This left side plate of a rover's hinged front frame joins the hinge on the middle axle to a 50 × 80 mm box beam; one is needed a year. From the hinge axis (y forward, z up) and the frame's mid-plane, it holds a 100 × 125 × 13 mm ball bearing 28 mm out and lies on the beam's side 25 mm out, where 10 mm f9 bolt shoulders, which end 29 mm out, cross at (212.7, 150.0), (231.4, 119.1) and (280.0, 142.7); a 12 mm f9 stop bolt crosses at (102.4, 18.1) and an M6 sensor wiper sits at (79.8, 14.1). It swings past a fixed housing 25 mm from the mid-plane and 122 mm in radius, a wheel turns 58 mm out within 230 mm of the axis, and a 3 g bump on gravel brings 290 N m to the beam's bolts and 3.8 kN to the stop bolt.

The plate needs a stiff bearing seat at one end and a light bolted joint at the other, so I mill it from aluminium 6061-T6 plate in two set-ups.

- **Hinge:** a 124.96 mm bore grips the bearing against a 4 mm lip, inside an eye that leaves 9.5 mm of wall.
- **Clearance:** the inner face is cut back 3 mm as far as 125 mm forward, so it passes the housing yet still lies flat on the beam.
- **Beam joint:** the bolts sit in pockets on a 5 mm web. The outermost takes about 4 kN. Its shoulder ends 1 mm short of the web's outer face, so it presses on 10 × 4 mm with 100 MPa.
- **Body:** a 20 mm deep rim and ribs surround three pockets and three open windows. A flange 7 mm thick stands 12 mm out along the top edge and stiffens it.

The bolt holes are reamed to H7, so reversing loads find less than 0.08 mm of play. These holes, the bearing seat, the M6 thread and the faces that the bolts clamp are masked; paint covers the rest.

The part in OpenSCAD (millimetres):

```openscad
// Left pitch cheek.

$fn = 192;
eps = 0.01;

LEAD_IN = 0.5;  // chamfer on turned edges and bearing seats
TIGHT = 0.04;  // off the diameter of a bore that grips a bearing's outer ring, P7

ROLL_Z = 260;  // roll axes above the middle axle
PITCH_BEARING_OD = 125;
AXLE_FACE = 41;
HOUSING_W = 50;
CHEEK_T = 20;
CHEEK_WEB = 5;
EYE_R = 72;
CHEEK_RELIEF = 3;
CHEEK_RELIEF_END = 125;
CHEEK_FACE = HOUSING_W / 2 + CHEEK_T;
WEB_FACE = HOUSING_W / 2 + CHEEK_WEB;
CHEEK_ROOT = [[20, -60], [20, 30]];
CHEEK_TOP = [[190, 176], [316, 162]];
CHEEK_TIP = concat([[78, 52], [128, 120]], CHEEK_TOP, [[308, 118], [250, 70], [128, 0]]);
CHEEK_R = 9;  // the corners of the outline
LEDGE_T = 7;  // the flange along a cheek's top edge
LEDGE_OUT = 12;
POCKET_R = 6;  // the corners between its ribs
CHEEK_POCKETS = [
    [[195, 166], [252, 160], [252, 87], [195, 108]],
    [[258, 159], [309, 154], [303, 121], [258, 84]],
    [[141, 74], [189, 96], [189, 41], [141, 14]]
];
CHEEK_WINDOWS = [
    [[89, 58], [135, 121], [135, 58]],
    [[141, 80], [141, 124], [189, 166], [189, 102]],
    [[195, 102], [255, 80], [195, 45]]
];
STOP_R = 104;
STOP_AT = 10;
TRACK_R = 81;  // arc potentiometer of the pitch hinge
BEAM_RISE = 28;
BEAM_L = 270;
BEAM_END = 440;
BEAM_BOLT_D = 8;
BEAM_BOLTS = [[20, 14], [22, -22], [76, -24]];  // along the beam from its root, and across it
PITCH_STOP_BOLT_D = 10;
FITTED_PLAY = 2;  // a fitted bolt's shoulder is this much wider than its thread
WIPER_D = 6;

inner = HOUSING_W / 2;
seat_d = PITCH_BEARING_OD - TIGHT;

// The cheek is drawn flat: x forward, y up, z outward from the middle of the housing.

module drill(d, face, depth) {
    translate([0, 0, face - depth - eps])
        cylinder(d = d, h = depth + 2 * eps);
}

module on_beam() {
    translate([BEAM_END, ROLL_Z - 5, 0])
        rotate(BEAM_RISE)
            translate([-BEAM_L, 0, 0])
                children();
}

module side_outline() {
    offset(r = -CHEEK_R) offset(delta = CHEEK_R)
        offset(r = CHEEK_R) offset(delta = -CHEEK_R)
            union() {
                polygon(concat(CHEEK_ROOT, CHEEK_TIP));
                circle(EYE_R);
            }
}

module bay(points, floor_z) {
    translate([0, 0, floor_z])
        linear_extrude(CHEEK_T + eps)
            offset(r = POCKET_R) offset(delta = -POCKET_R)
                polygon(points);
}

// Clears the outer face below the top flange.
module below_ledge() {
    run = CHEEK_TOP[1] - CHEEK_TOP[0];
    translate([CHEEK_TOP[0][0], CHEEK_TOP[0][1], CHEEK_FACE])
        rotate(atan2(run[1], run[0]))
            translate([-500, -LEDGE_T - 500, 0])
                cube([1000, 500, LEDGE_OUT + eps]);
}

// A rim and ribs round three pockets and three windows, under a flange that stands out along the top edge.
module ribbed_cheek() {
    difference() {
        translate([0, 0, inner])
            linear_extrude(CHEEK_T + LEDGE_OUT)
                side_outline();
        below_ledge();
        for (points = CHEEK_POCKETS)
            bay(points, WEB_FACE);
        for (points = CHEEK_WINDOWS)
            bay(points, inner - eps / 2);
    }
}

module bearing_seat() {
    mouth = inner + CHEEK_RELIEF;
    drill(PITCH_BEARING_OD - 6, CHEEK_FACE, CHEEK_T);
    translate([0, 0, inner - eps])
        cylinder(d = seat_d, h = AXLE_FACE - inner + eps);
    translate([0, 0, mouth - eps])
        cylinder(r1 = seat_d / 2 + LEAD_IN + eps, r2 = seat_d / 2, h = LEAD_IN + eps);
}

mirror([1, 0, 0])
    rotate([90, 0, 90])
        difference() {
            ribbed_cheek();
            translate([-CHEEK_RELIEF_END, -200, inner - eps])
                cube([2 * CHEEK_RELIEF_END, 400, CHEEK_RELIEF + eps]);
            bearing_seat();
            on_beam()
                for (spot = BEAM_BOLTS)
                    translate(spot)
                        drill(BEAM_BOLT_D + FITTED_PLAY, WEB_FACE, CHEEK_WEB);
            rotate(STOP_AT) {
                translate([STOP_R, 0, 0])
                    drill(PITCH_STOP_BOLT_D + FITTED_PLAY, CHEEK_FACE, CHEEK_T);
                translate([TRACK_R, 0, 0])
                    drill(WIPER_D, CHEEK_FACE, CHEEK_T);  // M6, for the potentiometer's wiper
            }
        }
```
